This panel closes the left side of a chest of drawers and carries five drawer slides. Heights are from the floor, depths from the case's front face.

It stands between two posts, from 32 to 338 deep, flush with their inner faces. Each post has a groove 8.3 wide and 8.3 deep, starting 6.9 behind that face; it runs from a round end at 116 up to the top. The panel's lower edge lines up with a rail at 105; the chest's top lies on it at 1,155. The top has headed bolts for 15 mm cams (34 reach) at 73 and 297 deep, and 8 mm dowels at 105 and 265, all 7.5 outside the inner face.

Slides sit at 242, 443, 644, 845 and 1,046, each with 4 x 12 screws at 59, 187 and 283 deep. A cross rail needs a 5 mm bolt hole at 743.5 high, 92 deep, and an 8 mm dowel hole at 739 high, 74 deep.

Worst load: a child on an open drawer, 134 N on this side, 260 ahead of the front face. 20,000 a year.

A flat, stable board full of accurately placed holes suits 15 mm MDF, sawn, rebated, bored and painted. That thickness takes a 12 mm deep cam bore and still leaves 3 mm outside, so nothing shows.

A 7 mm rebate on the inner side leaves a tongue 8 thick and 8 long on each upright edge, which puts the panel flush with the posts for the slides. The tongues start at 125. The cutter leaves a 5 mm radius in the corner under each, down to 120, where the grooves still have their full width; below that the panel simply butts between the posts.

The child's 134 N, so far in front, loads the foremost slide screw most: about 320 N, or 7 N/mm2 over 11 mm of a 4 mm screw. That is to be tested. The slide pilots are 2.8 x 12, blind like all the other holes in the face. Two cam seats and two dowel holes in the upper edge hold the top.

The model, in CadQuery:

```python
"""Left panel. Lies along x, the height above the floor, with its inner face up; y runs forward from the middle of the case's depth."""

import cadquery as cq

DEPTH = 370
HEIGHT = 1180
TOP_T = 25
POST = 32
SKIRT_Z, RAIL_H = 105, 42  # floor to the lower rails; the front rail's height
RAIL_T = 24
FRONT_STRIP_T = 9
BOARD = 15  # side panels and drawer walls
TONGUE = 8
TONGUE_T = 8
TONGUE_Z = 125
TONGUE_R = 5
STRETCHER_Y, STRETCHER_Z = -100, 751  # cross rail behind the fronts
CASE_H = HEIGHT - TOP_T
SPAN = DEPTH - 2 * POST
PANEL_H = CASE_H - SKIRT_Z
PANEL_Z = (CASE_H + SKIRT_Z) / 2
DRAWERS = 5
GAP = 3
FRONT_T = 12
SLIDE_Z = 92
SLIDE_Y = 1
PITCH = (CASE_H - SKIRT_Z - RAIL_H - GAP) / DRAWERS
DRAWER_Y = -DEPTH / 2 + FRONT_STRIP_T + FRONT_T
DRAWER_ZS = [SKIRT_Z + RAIL_H + GAP + k * PITCH for k in range(DRAWERS)]
CASE_RAIL_HOLES = (37, 165, 261)
CAM_D = 15
CAM_BORE = 12
CAM_AXIS = 7.5
CAM_BACK = 34
BOLT_HOLE = 5
EDGE_BORE = 8
FACE_DEPTH = 12
DOWEL_D = 8
DOWEL_DEPTH = 20
RAIL_CAM, RAIL_DOWEL = 7, -11  # from the rail's centre line
TOP_CAM_Y, TOP_DOWEL_Y = 112, 80
PILOT = 2.8
BOTH = (-1, 1)  # left and right, or front and rear


def panel_holes(hand):
    """Places, diameter and depth of the holes in a side panel for the slides and the stretcher."""
    slides = [(z + SLIDE_Z, hand * (DRAWER_Y + SLIDE_Y + y)) for z in DRAWER_ZS for y in CASE_RAIL_HOLES]
    bolt, dowel = ([(STRETCHER_Z - under, hand * (STRETCHER_Y + y))] for under, y in ((CAM_AXIS, RAIL_CAM), (RAIL_T / 2, RAIL_DOWEL)))
    return [(slides, PILOT, FACE_DEPTH), (bolt, BOLT_HOLE, FACE_DEPTH), (dowel, DOWEL_D, FACE_DEPTH)]


hand = -1

# a tongue along each edge, notched at the bottom
panel = (
    cq.Workplane("XY")
    .moveTo(PANEL_Z, 0)
    .rect(PANEL_H, SPAN)
    .extrude(-BOARD)
    .moveTo((TONGUE_Z + CASE_H) / 2, 0)
    .rect(CASE_H - TONGUE_Z, SPAN + 2 * TONGUE)
    .extrude(-BOARD)
    .edges("|Z")
    .edges(cq.selectors.BoxSelector((TONGUE_Z - 1, -SPAN / 2 - 1, -BOARD), (TONGUE_Z + 1, SPAN / 2 + 1, 0)))
    .fillet(TONGUE_R)
)

# rebates
panel = (
    panel.faces(">Z")
    .workplane(origin=(0, 0, 0))
    .pushPoints([(PANEL_Z, s * (SPAN + TONGUE) / 2) for s in BOTH])
    .rect(PANEL_H, TONGUE)
    .cutBlind(-(BOARD - TONGUE_T))
)

# bores for cams in the board's face, and for their bolts and dowels in its edge
panel = (
    panel.faces(">Z")
    .workplane(origin=(0, 0, 0))
    .pushPoints([(CASE_H - CAM_BACK, s * TOP_CAM_Y) for s in BOTH])
    .hole(CAM_D, CAM_BORE)
)
for y, d, depth in ((TOP_CAM_Y, EDGE_BORE, CAM_BACK), (TOP_DOWEL_Y, DOWEL_D, DOWEL_DEPTH)):
    panel = (
        panel.faces(">X")
        .workplane(origin=(CASE_H, 0, -CAM_AXIS))
        .pushPoints([(s * y, 0) for s in BOTH])
        .hole(d, depth)
    )

for places, d, depth in panel_holes(hand):
    panel = panel.faces(">Z").workplane(origin=(0, 0, 0)).pushPoints(places).hole(d, depth)

result = panel
```
